Frame the robot's face. Datum: the middle of the screen's front glass; x across, z up, depth backward.

The touch screen is 120.7 x 75.8 and 4.6 thick, and 108 x 68 of it must show. Above it sits a camera, 6.5 square, at z 41.4; its 4 mm lens barrel reaches 6.2 ahead of the glass and must see at least 35 degrees upward. Behind, a steel plate presses both forward through foam that needs 1.4 of depth, so its front face lies at 6. Screws of 2.6 come through the plate at (±52, -40.8) and (±40, 40.8).

Your part must hold screen and camera in place sideways and in height. If the robot, which may weigh 1.8 kg, tips onto its face, the glass should not meet the floor. Sticky fingers and wipes; 30,000 a year.

The glass needs something proud of it to land on. A black ABS moulding has a 2 mm floor over the screen's border and a rim that stands 9.6 ahead of the glass, so a flat floor meets the rim and not the glass.

That deep rim would cut off the camera's view. With the lens level with the floor of the frame, it would see only about 20 degrees up. A small turret round the barrel lets the lens stand forward, which gives about 39.

The frame's body is 120 wide, slightly less than the screen. Two side tabs widen it to 133 and carry ribs that hold the screen within 0.2 at each end. The four screw bosses, 6 long, stop the steel plate at its depth, and their sides locate the screen in height. Two more ribs hold the camera.

The window's edges slope back by 20 degrees. Everything leaves the mould front to back, without slides.

The model, in CadQuery:

```python
"""Bezel. The middle of the screen's front glass lies at (0, -70, 46); x runs across, y backward and z up."""

import math
import cadquery as cq


def rect(u0, u1, v0, v1, radius=0):
    """The corners of a rectangle, each with its radius, counterclockwise."""
    return ((u0, v0, radius), (u1, v0, radius), (u1, v1, radius), (u0, v1, radius))


def both_sides(*half):
    """The corners of a symmetric outline, from those of its right half, bottom to top."""
    return (*half, *((-u, v, radius) for u, v, radius in half[::-1] if u))


DRAFT = 0.6
PILOT = 2.1
BOSS_D = 5.4
BEZEL = both_sides((60, 2, 7), (60, 31.5, 1.5), (66.5, 34, 2.5), (66.5, 61, 2.5), (60, 63.5, 1.5), (60, 91.5, 7), (0, 93.8, 600))
BEZEL_FRONT, BEZEL_FLOOR, BEZEL_BACK, BEZEL_RIM = -79.6, -72, -70, 3.2
SCREEN, SCREEN_Z, PICTURE = (120.7, 4.6, 75.8), 46, (108, 68)  # a 5 inch panel of 800 x 480
CAMERA_Z, CAMERA_SIDE, LENS_D, LENS_Y = 87.4, 6.5, 4, -76.2  # the lens stands forward in a turret, to see past the rim
BEZEL_SCREWS = ((-52, 5.2), (52, 5.2), (-40, 86.8), (40, 86.8))
STEEL_Y = -64


def contour(corners, level, grow=0.0):
    """Lines and arcs round the corners (u, v, radius), grown all round, in the plane y = level."""
    points, turns = [cq.Vector(u, v) for u, v, _ in corners], []
    for k, p in enumerate(points):
        a, b = (p - points[k - 1]).normalized(), (points[(k + 1) % len(points)] - p).normalized()
        turn = math.atan2(a.cross(b).z, a.dot(b))
        out = cq.Vector((a + b).y, -(a + b).x).normalized()
        p, way = p + out * (grow / math.cos(turn / 2)), math.copysign(1, turn)
        radius = max(corners[k][2] + grow * way, 0.3)
        leg, sag = radius * math.tan(abs(turn) / 2), radius * (1 / math.cos(turn / 2) - 1)
        turns.append([(q.x, q.y) for q in (p - a * leg, p - out * (way * sag), p + b * leg)])
    outline = cq.Workplane("XZ", origin=(0, level, 0)).moveTo(*turns[-1][2])
    for start, middle, end in turns:
        outline = outline.lineTo(*start).threePointArc(middle, end)
    return outline.close().val()


def block(corners, start, end, draft, grow=0.0):
    """An outline lofted from start to end; it narrows toward the end by the draft."""
    wires = [contour(corners, start, grow), contour(corners, end, grow - lean(abs(end - start), draft))]
    return cq.Workplane(obj=cq.Solid.makeLoft(wires, True))


def pins(places, d, tip, root, draft=DRAFT):
    """Bosses or holes of diameter d at the tip, which widen by the draft toward the root."""
    length = abs(root - tip)
    pin = cq.Solid.makeCone(d / 2, d / 2 + lean(length, draft), length, dir=cq.Vector(0, 0, tip - root))
    return cq.Workplane("XZ", origin=(0, tip, 0)).pushPoints(places).eachpoint(lambda loc: pin.moved(loc), True)


def pilots(places, mouth, bottom):
    """Holes for thread-forming screws, with draft."""
    return pins(places, PILOT - lean(abs(mouth - bottom)), bottom, mouth)


def ribs(x, z, width, height):
    """A pair of ribs on the back, at x and -x."""
    return (
        cq.Workplane("XY", origin=(0, BEZEL_BACK, z))
        .pushPoints([(-x, 0), (x, 0)])
        .box(width, 2.5, height, centered=(True, False, True))
    )


def lean(length, degrees=DRAFT):
    return length * math.tan(math.radians(degrees))


wide = SCREEN[0]
picture = rect(-PICTURE[0] / 2, PICTURE[0] / 2, SCREEN_Z - PICTURE[1] / 2, SCREEN_Z + PICTURE[1] / 2, 0.5)

bezel = (
    block(BEZEL, BEZEL_BACK, BEZEL_FRONT, 1)
    .cut(block(BEZEL, BEZEL_FRONT, BEZEL_FLOOR, 6, -BEZEL_RIM))
    .faces("<Y").edges().fillet(1)
    .cut(block(picture, BEZEL_BACK, BEZEL_FLOOR, -20, 0.3))
    .union(pins([(0, CAMERA_Z)], LENS_D + 2.6, LENS_Y - 0.2, BEZEL_FLOOR, 3))
    .cut(pins([(0, CAMERA_Z)], LENS_D + 0.1, LENS_Y - 0.2, BEZEL_BACK))
    .union(pins(BEZEL_SCREWS, BOSS_D - 0.2, STEEL_Y, BEZEL_BACK - 1))
    .union(ribs(wide / 2 + 0.9, 47.5, 1.4, 19))  # these locate the screen
    .union(ribs(CAMERA_SIDE / 2 + 0.7, CAMERA_Z, 1.2, 6))
    .cut(pilots(BEZEL_SCREWS, STEEL_Y, BEZEL_BACK - 0.3))
)

result = bezel
```
